A spraying drone stands on two skids, each carried by two of these legs. The leg also holds one corner of the liquid tank. Distances run up the leg from the skid's axis.

- The leg leans 21.5 degrees from upright.
- Foot: a round socket, 18.2 mm bore, from 11 to 36 mm, with an M3 cross bolt at 24 mm.
- Tank clamp: 18 mm bore, centred at 328.9 mm, with a 3 mm cross dowel parallel to the bolt. Both run along the skid.
- Top: a pinched socket, 18.1 mm bore, open at 422.7 mm and with its floor at 448.7 mm.
- Worst landing: 412 N straight up at the skid's axis. The tank clamp is held sideways.
- Outdoors, wet with crop chemicals. 2,000 a year.

The landing load bends the leg most at the tank clamp. There the foot stands 328.9 × sin 21.5° = 120 mm to the side, so the moment is 412 × 0.12 = 49 N m. An 18 mm tube with a 1.5 mm wall has a section modulus of 296 mm³, which gives 167 MPa. 6061-T6 yields at about 275 MPa, so a stock tube is enough.

I saw it to 437.7 mm, the distance between the two socket floors. It needs only two cross holes: 3.4 mm for the bolt, 13 mm from the lower end, and 3.1 mm for the dowel at 317.9 mm. Both run along the skid, which puts the dowel hole on the neutral axis of the landing load, where it costs almost no strength. The tube is anodised after drilling.

The model, in build123d:

```python
"""Leg, along x from its lower end, which stands 11 mm up from the skid's axis. The cross holes run along z."""

import math
from build123d import *

CLEAR = {2.5: 2.9, 3: 3.4, 4: 4.5, 5: 5.5}
SKID_Z = 14
LEG_LEAN = 21.5
PLATE_Z = 438
DOWEL_D = 3
LEG_D, LEG_WALL = 18, 1.5
SOCKET_FLOOR = 7
TEE_FLOOR = 11
TEE_BOLT_Z = 24
LEG_L = (PLATE_Z - SKID_Z) / math.cos(math.radians(LEG_LEAN)) - SOCKET_FLOOR - TEE_FLOOR
TANK_Z = 310
INSERT_HEAD = 2
SHEET_T = 2
DECK_Z = TANK_Z + INSERT_HEAD
HANGER_Z = DECK_Z + SHEET_T
HANGER_T = 12
LEG_HOLES = [(TEE_BOLT_Z - TEE_FLOOR, CLEAR[3], 0), ((HANGER_Z + HANGER_T / 2 - SKID_Z) / math.cos(math.radians(LEG_LEAN)) - TEE_FLOOR, DOWEL_D + 0.1, 0)]
d = LEG_D
wall = LEG_WALL
length = LEG_L
holes = LEG_HOLES

with BuildPart() as part:
    with BuildSketch(Plane.YZ):
        Circle(d / 2)
        Circle(d / 2 - wall, mode=Mode.SUBTRACT)
    extrude(amount=length)
    for x, hole, side in holes:
        with Locations((x, 0, side * d / 2)):
            Cylinder(hole / 2, d, mode=Mode.SUBTRACT)

result = part.part
```
